Turning a knob by 2 degrees may move a microscope deck by 5 µm at most, over 25.4 mm of travel, and this screw does it inside a fixed brass bushing. Measured from the bushing's outer end, its 1/4-40 thread fills the first 10 mm inward and a 7 mm guide bore the next 36.8 mm; at mid-travel the screw's hardened ball pin, 4 mm in diameter and standing 1 mm proud, touches an anvil 71.3 mm inward, while the floor of the knob's hollow sleeve is 12.7 mm outward, with a 5 mm bore 14 mm deep beyond it and a 2 mm cross pin 9 mm past that floor. Springs press on the ball with 32 to 74 N, the bushing itself must stop the screw at both ends against 1 N m on the knob, saline and ethanol may reach it, and 200 are made a year.

Fine feed and two built-in stops shape this screw. With 0.635 mm a turn, 2 degrees give 3.5 µm.

It is turned from 17-4PH, a strong stainless steel that suits the wet surroundings, and its spindle is then ground.

- **Spindle:** 6.95 mm, running in the 7 mm bore, so the bushing guides it beside the thread.
- **Outward stop:** a shoulder of 6.75 mm can't enter the thread. It lies 35.4 mm from the thread's outer end, which is 10 mm of bushing thread plus the travel. A 5.4 mm undercut lets the threading tool run out.
- **Inward stop:** the knob's floor meets the bushing, and the cross pin takes the pull. At a friction of 0.1, 1 N m gives about 1.1 kN (1,000 / (0.15 x 3 + 0.1 x 4.8)). The 9.7 mm² beside the pin hole then sees about 115 MPa.
- **Ends:** a seat 4 mm deep holds the pressed-in ball pin, and a 4.96 mm shank fits the knob.

CAD program (CadQuery, mm):

```python
"""Drive screw.

z runs outward from the spindle's inner end, which at mid-travel lies 70.3 inward of the bushing's outer end.
Places named _U run outward from a point 76.8 inward of the bushing's outer end.
"""

import cadquery as cq

EDGE = 0.4  # chamfer of small turned pieces
PRESS, SLIP = -0.03, 0.02  # ball pin's seat, on its diameter; shank's clearance in the knob, on its radius
TRAVEL = 25.4
BUSH_THREAD_L = 10
THREAD_D, SPINDLE_D, SPINDLE_PLAY = 6.35, 7, 0.05  # 1/4-40 thread behind a plain, ground spindle
SHOULDER_D, TAPER_L, UNDERCUT_D, UNDERCUT_L = 6.75, 1, 5.4, 1.5
SHANK_D, SHANK_L = 5, 13
BALL_D = 4
BALL_L = 5
BALL_DEEP = 4
ANVIL_PROUD = 5
KNOB_U = 61.5
KNOB_BORE_L = 28
KNOB_PIN_D = 2
KNOB_PIN_AT = 9
BLOCK_U = -18.5
BLOCK_L = 38
INDEX_U = BLOCK_U + BLOCK_L / 2
TIP_U = INDEX_U + ANVIL_PROUD
SPINDLE_U = TIP_U + BALL_L - BALL_DEEP
SPINDLE_L = KNOB_U + KNOB_BORE_L - SPINDLE_U
THREAD_L = BUSH_THREAD_L + TRAVEL  # coming out, the spindle's shoulder stops in the bushing


def screw_profile():
    """Corners (r, z) from the ball's end: spindle, shoulder, undercut, thread, shank."""
    plain, fine, shank, shoulder, end = (SPINDLE_D - SPINDLE_PLAY) / 2, THREAD_D / 2, SHANK_D / 2 - SLIP, SPINDLE_L - THREAD_L, SPINDLE_L + SHANK_L
    return [(plain - EDGE, 0), (plain, EDGE), (plain, shoulder - TAPER_L), (SHOULDER_D / 2, shoulder),
            (UNDERCUT_D / 2, shoulder), (UNDERCUT_D / 2, shoulder + UNDERCUT_L), (fine, shoulder + UNDERCUT_L),
            (fine, SPINDLE_L - EDGE), (fine - EDGE, SPINDLE_L), (shank, SPINDLE_L), (shank, end - EDGE), (shank - EDGE, end)]


screw = (
    cq.Workplane("XZ")
    .polyline([(0, 0), *screw_profile(), (0, SPINDLE_L + SHANK_L)])
    .close()
    .revolve(360, (0, 0, 0), (0, 1, 0))
    .faces("<Z")
    .workplane()
    .hole(BALL_D + PRESS, BALL_DEEP)
)
knob_pin = (
    cq.Workplane("XZ", origin=(0, 0, SPINDLE_L + KNOB_PIN_AT))
    .circle(KNOB_PIN_D / 2)
    .extrude(SHANK_D / 2, both=True)
)

result = screw.cut(knob_pin)
```
